A robot's lid is kept from opening too far by a flat stay on each side. Design the piece that joins a stay to the lid's underside.

Datum: the stay's eye. The lid's underside is 9.5 mm above it. A shoulder screw passes through the eye and ends in an M5 thread; its shoulder meets your piece, and the stay's middle lies 2 mm inboard of that face. A lock nut 8 mm across flats goes on the outboard side. An M4 screw comes down through the lid, 8 mm behind the eye and 9 mm outboard of the same face.

Someone who forces the open lid pulls along the stay with 100 N, rearward and 36 degrees away from the lid. The other side is a mirror image, but stock only one piece: 8,000 a year.

An upright face for the eye and a level one for the lid make a simple angle, so I fold it from 2 mm galvanised sheet with one bend.

The upright has a 5.2 mm hole for the M5 thread. The flange reaches 16 mm outboard and has 5.4 mm holes for pressed-in M4 nuts, so the lid's screws can be driven from above with no spanner below. There is one such hole on each side of the eye, 8 mm away; each hand uses both, and one shape serves either.

The pull away from the lid is 59 N, 11 mm from the screws' line. Beside the two nut holes 19 mm of the flange's width remain; over 19 × 2²/6 = 12.7 mm³ that is 51 MPa. The full width of 30 mm keeps the flange from tipping under the rearward pull. It does not keep the lug from turning: that pull is 81 N, also 11 mm from the screws' line, and would twist the lug about a single screw with 0.89 N m. The plastic lid bears about 700 N under a screw's head for long; with a friction of 0.2 at a radius of 3.5 mm, the flange's grip on one screw is only 0.5 N m. So one screw is not enough, and the lug has a nut in both holes. Over their 16 mm two screws take the twist with 56 N each. The second needs a place in the lid: I ask the lid's designer for another 4.5 mm hole and M4 screw on each side, 8 mm ahead of the eye and 9 mm outboard of the same face.

The model, in CadQuery:

```python
"""Stay lug. About the stay's eye, x up to the lid, z outward. A screw on each side of the eye keeps it from turning, and lets it serve both stays."""

import cadquery as cq

PLATE, THIN = 3, 2  # sheet metal, bent with an inside radius of one thickness
WALL = 3
CLINCH = {3: (4.2, 6.3, 1.5), 4: (5.4, 7.9, 2), 5: (6.4, 8.7, 2), 6: (8.7, 11, 4)}  # self-clinching nuts: shank, body, height
NUT_HOLE = {d: sizes[0] for d, sizes in CLINCH.items()}
FRAME_X = 149
LID_FLOOR = 510
STAY_X = FRAME_X + PLATE
STAY_EYE = (-78, 497.5)
STAY_SHOULDER = 4
LUG_SCREWS = [(165, -86), (165, -70)]  # behind and ahead of each eye

rise, reach = LID_FLOOR - WALL - STAY_EYE[1], LUG_SCREWS[0][0] - STAY_X - STAY_SHOULDER

part = (
    cq.Workplane("XZ")
    .moveTo(-6, 0)
    .lineTo(rise - 2 * THIN, 0)
    .tangentArcPoint((rise, 2 * THIN), relative=False)
    .lineTo(rise, reach + 7)
    .lineTo(rise - THIN, reach + 7)
    .lineTo(rise - THIN, 2 * THIN)
    .tangentArcPoint((rise - 2 * THIN, THIN), relative=False)
    .lineTo(-6, THIN)
    .close()
    .extrude(15, both=True)
)
eye_hole = cq.Workplane("XY").circle(5.2 / 2).extrude(THIN)
nut_holes = (
    cq.Workplane("YZ", origin=(rise - THIN, 0, 0))
    .pushPoints([(y - STAY_EYE[0], reach) for _, y in LUG_SCREWS])
    .circle(NUT_HOLE[4] / 2)
    .extrude(THIN)
)

result = part.cut(eye_hole).cut(nut_holes)
```
